We need the turning wrist of a cord-driven prosthetic hand, 300 a year. It joins hand to forearm and is gripped to turn it. Z runs from the hand's wrist face toward the forearm (mm).

- **Hand:** 47.6 across, bore 42.8. Its halves clamp a piece 14 thick on two M2.5 screws at z -7.5, 11 either side of the axis.
- **Forearm:** 52 across; end wall z 22 to 34, bore 32.1. A friction washer 49/40 × 1 lies before it. A shim and wave spring behind it, bore 32.2 or more, take 3.4.
- **Retainer behind the spring:** 39.6 across, 1.5 thick; three 3.2 holes at radius 11.5 for 2.9 tapping screws, three 5.4 holes at radius 12.9 between them.
- **Stop groove in the wall:** 204° long, to radius 19.3, 4 deep. Travel is 180°, from palm up, where the lug stands on the thumb's side, in line with the two M2.5 screws.
- **Cords:** through the axis, in a guide at each end with a 10 mm shank and a flange 13 × 2.

Loads: 3.2 N m bending at the forearm's wall (20 N near the middle finger's tip), 2 N m twist, 210 N from the spring. Wet hands.

One piece has to be clamped by the hand, turn in the forearm and give a grip. Cavities, lug and pegs in one body suit powder printing in PA12, built on its axis so that the spigot comes out round.

A tongue 31 wide and 14 thick reaches 13 mm into the hand, with 2.9 mm screw holes. The spigot is 31.8 mm across, 0.3 under its bore, and ends at z 37.4, where wall, shim and spring end. So the retainer seats on the spigot and sets the spring's height.

The stop lug spans 24°: 204° of groove less 180° of travel. Three 5 mm pegs stand beyond the spigot. They centre the loose washers and turn the retainer to its screw holes.

The outside grows from 48.6 to 52 mm and has 24 flutes for wet fingers. Behind it the ring is hollow, with a wall between the flutes that thins from 3 mm near the hand to 2.5 mm near the forearm, and to 1.7 mm under the flutes, and the spigot has three pockets; both save mass. The 10 mm cord bore is reamed, because the guides are pressed into it.

The model, in CadQuery:

```python
"""Wrist ring. The rotator, along Z: its tongue is screwed into the hand, its spigot turns in the forearm."""

import math
import cadquery as cq

FIT = 0.1  # a side, round what is pushed into a printed pocket
LEAD_IN = 0.4
RING_FROM, RING_TO, RING_D_HAND, RING_D_ARM = 0.6, 21, 48.6, 52
FLUTES, FLUTE_R = 24, 0.9
RING_WALL = 2.8
SPIGOT_D, HUB_TO, CORD_BORE = 32, 34, 10
WRIST_WASHER = (49, 40, 1)  # outside, bore, thickness
WRIST_WAVE = (39.6, 33.2, 1.5, 2.9)  # a wave spring of three nested turns: outside, bore, thickness, working height
SHIM_T = 0.5  # keeps the wave washers' crests off the polyamide
SPIGOT_TO = HUB_TO + SHIM_T + WRIST_WAVE[3]
WRIST_SCREW_R = 11.5
WRIST_SCREW_LONG = 13
PEG_D, PEG_LONG, PEG_TIP = 5, 6, 2.5  # three pegs on the spigot centre the free washers and clock the retainer
PEG_R = (SPIGOT_D - PEG_D) / 2 - 0.6
LUG_ANGLE = 24
WRIST_LUG_R = 19
TONGUE = (13, 31, 14)  # the ring's tongue in the hand: long, wide, thick
TONGUE_POCKET = (7.5, 8, 1, 12)  # in each of its edges, behind the screws: the floor from the axis, width, the centres of its ends
GUIDE_FLANGE = 13
GUIDE_LIP = 2
GUIDE_SEAT = SPIGOT_TO - GUIDE_LIP - 2 * FIT
HAND = [(-82, -40.5, 34.8, -26.4, 4.4, 5, 3.6, 1.9), (-68, -40.6, 35, -27.3, 5.4, 5, 3.6, 1.9), (-58, -39.7, 34.9, -27.5, 6.8, 4.6, 3.3, 1.8),
        (-48, -37.9, 34.5, -27, 9, 3.8, 3, 1.3), (-35, -33.6, 32.7, -25.8, 13.4, 3, 2.6, 0.3), (-20, -27.8, 27.6, -24.3, 19.6, 2.2, 2.2, 0),
        (-8, -24.4, 24.4, -23.7, 23, 2, 2, 0), (0, -23.8, 23.8, -23.8, 23.8, 2, 2, 0)]
HAND_WALL = 2.4
HAND_SCREWS = [(-7.5, -11, -TONGUE[2] / 2), (-7.5, 11, -TONGUE[2] / 2), (-58.5, -3.2, -14)]  # z, x, and y of the top of the hand's insert; the third screw lies deeper in the hand


def polar(r, angle):
    return (r * math.cos(math.radians(angle)), r * math.sin(math.radians(angle)))


def rod(d, start, end):
    """A cylinder along Z."""
    return cq.Workplane("XY", origin=(0, 0, start)).circle(d / 2).extrude(end - start)


def sector(r0, r1, start, end, bottom, top):
    """A sector of a ring, between two angles and two heights."""
    middle = (start + end) / 2
    return (
        cq.Workplane("XY", origin=(0, 0, bottom))
        .moveTo(*polar(r0, start))
        .lineTo(*polar(r1, start))
        .threePointArc(polar(r1, middle), polar(r1, end))
        .lineTo(*polar(r0, end))
        .threePointArc(polar(r0, middle), polar(r0, start))
        .close()
        .extrude(top - bottom)
    )


long, wide, thick = TONGUE
pilot, spigot, washer = HAND[-1][2] - HAND_WALL - 0.3, SPIGOT_D / 2 - FIT, WRIST_WASHER[1] / 2 - FIT
r0, r1 = RING_D_HAND / 2, RING_D_ARM / 2

ring = (
    cq.Workplane("XZ")
    .polyline([
        (0, -2), (9, -2), (9, RING_TO - 8), (13, RING_TO - 4), (r1 - RING_WALL, RING_TO - 4), (r0 - RING_WALL, 4), (pilot - 1.8, 3), (pilot - 1.8, -2),
        (pilot - LEAD_IN, -2), (pilot, LEAD_IN - 2), (pilot, RING_FROM), (r0 - 0.5, RING_FROM), (r0, RING_FROM + 0.5), (r1, RING_TO - 0.5), (r1 - 0.5, RING_TO),
        (washer, RING_TO), (washer, RING_TO + 0.8), (spigot, RING_TO + 0.8), (spigot, SPIGOT_TO - LEAD_IN), (spigot - LEAD_IN, SPIGOT_TO), (0, SPIGOT_TO),
    ])
    .close()
    .revolve(360, (0, 0, 0), (0, 1, 0))
)
for a in (0, 180):
    ring = ring.cut(sector(pilot - 3, pilot + 1, a - 28, a + 28, -3, RING_FROM))  # lets the hand's halves over the pilot

tongue = (
    cq.Workplane("XY", origin=(0, 0, -long))
    .rect(wide, thick)
    .extrude(long + RING_TO - 3)
    .edges("|Z")
    .fillet(2)
    .faces("<Z")
    .edges()
    .chamfer(LEAD_IN)
)
ring = ring.union(tongue)

floor, width, low_end, high_end = TONGUE_POCKET
for side in (-1, 1):
    pocket = (
        cq.Workplane("YZ", origin=(side * floor, 0, (low_end + high_end) / 2))
        .slot2D(high_end - low_end + width, width, 90)
        .extrude(side * (wide / 2 - floor))
    )
    ring = ring.cut(pocket)

flute = (
    cq.Workplane(cq.Plane(origin=(r0 + 0.1, 0, RING_FROM), xDir=(RING_TO - RING_FROM, 0, r0 - r1), normal=(r1 - r0, 0, RING_TO - RING_FROM)))
    .workplane(offset=-2)
    .circle(FLUTE_R)
    .extrude(RING_TO + 4)
    .val()
)
ring = ring.cut(cq.Workplane("XY").polarArray(0, 4, 360, FLUTES).eachpoint(lambda loc: flute.moved(loc)))

ring = ring.union(sector(spigot - 1, WRIST_LUG_R, -LUG_ANGLE / 2, LUG_ANGLE / 2, RING_TO, RING_TO + 4.5))  # stops the cords from twisting up
ring = ring.cut(rod(CORD_BORE, -long, SPIGOT_TO)).cut(rod(GUIDE_FLANGE + 4 * FIT, GUIDE_SEAT, SPIGOT_TO))
for a in (0, 120, 240):
    ring = ring.cut(sector(8.5, spigot - 2.5, a + 24, a + 96, RING_TO + 1, SPIGOT_TO))  # lightening pockets

peg_to = SPIGOT_TO + PEG_LONG
peg = (
    cq.Workplane("XZ")
    .polyline([(0, RING_TO), (PEG_D / 2, RING_TO), (PEG_D / 2, peg_to - PEG_TIP), (PEG_D / 4, peg_to), (0, peg_to)])
    .close()
    .revolve(360, (0, 0, 0), (0, 1, 0))
    .val()
)
ring = ring.union(cq.Workplane("XY").polarArray(PEG_R, 60, 360, 3).eachpoint(lambda loc: peg.moved(loc)))

hand_screws = cq.Workplane("XZ").pushPoints([(x, z) for z, x, _ in HAND_SCREWS[:2]]).circle(2.9 / 2).extrude(thick, both=True)
wrist_screws = (
    cq.Workplane("XY", origin=(0, 0, SPIGOT_TO - WRIST_SCREW_LONG))
    .polarArray(WRIST_SCREW_R, 0, 360, 3)
    .circle(2.3 / 2)
    .extrude(WRIST_SCREW_LONG)
)
result = ring.cut(hand_screws).cut(wrist_screws)
```
